- Holds the hand ends of two extension springs that centre a robot's passive wrist.
- Datum: the wrist pin's axis; u runs toward the fingers, v toward the palm, w across.
- Spring eyes: u = 59, v = 0, w = ±3.8 mm. Springs are 7.4 mm outside, of 1.2 mm wire.
- Pull: about 29 N each with the wrist straight, 47 N each at 40° of bend, then 11° off their line.
- Hand's back plate: inner face at v = −11.5 mm, takes 3 mm rivets.
- Wrist fork: cheeks 15.6 mm apart inside, its web on the back plate; both end at u = 61.
- Finger knuckles begin at u = 81.
- Two per robot, 10 a year, indoors.

The springs pull 11.5 mm above the plate that must hold them, and the fork's web fills the space beneath. So the anchor is a Z: its ears reach back to the springs, and its foot turns the other way and is riveted beyond them, ending at u = 80.5.

I fold it from 2 mm stainless 304, 17 mm wide, with 2 mm inside radii. At full bend the springs pull 94 N together, which puts about 1.1 N m on the lower fold. The section modulus there is 17 × 2² / 6 = 11.3 mm³, so the stress is about 100 MPa, safe for 304.

Three notches shape the free edge into two ears, each 3.8 mm wide. The middle notch gives the hooks room. The outer ones bring the width down to 11.4 mm, so the ears fit between the cheeks, where the full 17 mm would foul. All three run to u = 62, 1 mm past the cheeks. If the outer ones stopped at u = 61, just where the cheeks end, the full width behind them would overlap each cheek's end by 0.7 mm with no gap, and a fold slightly out of place would foul. The notches still leave 2 mm of flat before the upper fold. Each ear has a 2 mm eye for the 1.2 mm wire. Two 3.2 mm rivet holes lie in line with the springs.

CAD program (CadQuery, mm):

```python
"""Spring anchor."""

import cadquery as cq

KNUCKLE_V = -4
LINK_BACK = 7.5
PIVOT = 3.2
PALM_T = 2
SPRING_W = (-3.8, 3.8)
SPRING_EYES = (14.5, 59)
SPRING_EYE_D = 2
SPRING_EAR = 3.8
ANCHOR_W = 17
ANCHOR_STEP = 66
ANCHOR_RIVET = 75.5
BACK_V = KNUCKLE_V - LINK_BACK

FIN_GAP = 2 * SPRING_W[1] - SPRING_EAR
FIN_NOTCHES = (2 * SPRING_W[0], 0, 2 * SPRING_W[1])


def make_spring_anchor():
    """A Z: its ears reach toward the wrist, its foot is riveted on beyond the springs."""
    eye, half = SPRING_EYES[1], ANCHOR_W / 2
    top = PALM_T / 2
    inner, outer = PALM_T, 2 * PALM_T  # bend radii
    front, back = ANCHOR_STEP, ANCHOR_STEP + PALM_T
    part = (
        cq.Workplane("XZ")
        .moveTo(eye - 3, -top)
        .lineTo(front - inner, -top)
        .tangentArcPoint((front, -top - inner), relative=False)
        .lineTo(front, BACK_V + outer)
        .tangentArcPoint((front + outer, BACK_V), relative=False)
        .lineTo(ANCHOR_RIVET + 5, BACK_V)
        .lineTo(ANCHOR_RIVET + 5, BACK_V + PALM_T)
        .lineTo(back + inner, BACK_V + PALM_T)
        .tangentArcPoint((back, BACK_V + PALM_T + inner), relative=False)
        .lineTo(back, top - outer)
        .tangentArcPoint((back - outer, top), relative=False)
        .lineTo(eye - 3, top)
        .close()
        .extrude(half, both=True)
    )

    notch = cq.Workplane("XY").box(9, FIN_GAP, 4).edges("|Z").fillet(1)
    for w in FIN_NOTCHES:
        part = part.cut(notch.translate((eye - 1.5, w, 0)))  # 1 mm past the wrist fork's cheeks

    eyes = (
        cq.Workplane("XY", origin=(0, 0, -2))
        .pushPoints([(eye, w) for w in SPRING_W])
        .circle(SPRING_EYE_D / 2)
        .extrude(4)
    )
    rivets = (
        cq.Workplane("XY", origin=(0, 0, BACK_V))
        .pushPoints([(ANCHOR_RIVET, w) for w in SPRING_W])
        .circle(PIVOT / 2)
        .extrude(PALM_T)
    )
    return part.cut(eyes).cut(rivets)


result = make_spring_anchor()
```
